- Behind a round cover on each flank of a deep-sea vehicle, this part holds an electrical socket and a magnetic stop switch, and gives the cover its thread.
- Datum: the cover's axis. The plastic panel's pocket is 150 across and 44 deep under the cover.
- The pocket's floor has M6 threads on a 60 mm radius, at 90°, 210° and 330°. It also has a hole 36 mm across at +45 mm for the socket's flange and lead, one of 20 mm at −45 mm for the switch's lead, both right through the panel, and one 18 mm across and 10 mm deep in the middle for the stud's tip.
- At +45 mm: a socket with an M24 × 1.5 barrel and a 32 mm rear flange, inserted from behind. Its mated plug stands 29 mm in front of the plate.
- At −45 mm: a potted switch 9.9 across, also from behind.
- The cover has a central stem, 30 mm across and 32 mm long, whose shoulder bears on the plate. From its end stands an M16 stud, 15 mm long.
- Seawater at 6,000 m; the panel shrinks about 0.75%. Hand-tightening loads only. Four a year.

Depth is the first limit: 44 mm of pocket less a 29 mm plug leaves 15 mm for the plate. At 12 mm thick it leaves 3 mm under the cover and still gives a threaded hole 12 mm deep for the M16 stud.

Titanium resists seawater and does not shield the switch from a magnet. The plate is a flat disc, laser-cut and then drilled and tapped, so it needs no tooling.

Its 146 mm diameter leaves 4 mm in the pocket, which closes by about 1.1 mm at depth. The three 7.5 mm screw holes give 0.75 mm of play all round; shrinkage at 60 mm radius uses 0.45 mm.

The 24.5 mm hole passes the socket's barrel but stops its flange, so the lead never has to pass the plate. The switch is bonded into a 10 mm hole.

The model, in OpenSCAD:

```openscad
// Socket plate. Carries an arming switch and a socket: for the charger to port, for data to starboard. Both go in from behind, so no lead passes it.

$fn = 96;

PORT_D = 146;
PORT_T = 12;
PORT_BOLT_R = 60;
SOCKET_X = 45;
SWITCH_D = 10;
SOCKET_THREAD = [24, 1.5];

// Threads stand at their major diameter.
module port_holes() {
    circle(d = 16);
    translate([SOCKET_X, 0]) circle(d = SOCKET_THREAD[0] + 0.5);
    translate([-SOCKET_X, 0]) circle(d = SWITCH_D);
    for (angle = [90, 210, 330])
        rotate(angle) translate([PORT_BOLT_R, 0]) circle(d = 7.5);
}

linear_extrude(PORT_T)
    difference() {
        circle(d = PORT_D, $fn = 240);
        port_holes();
    }
```
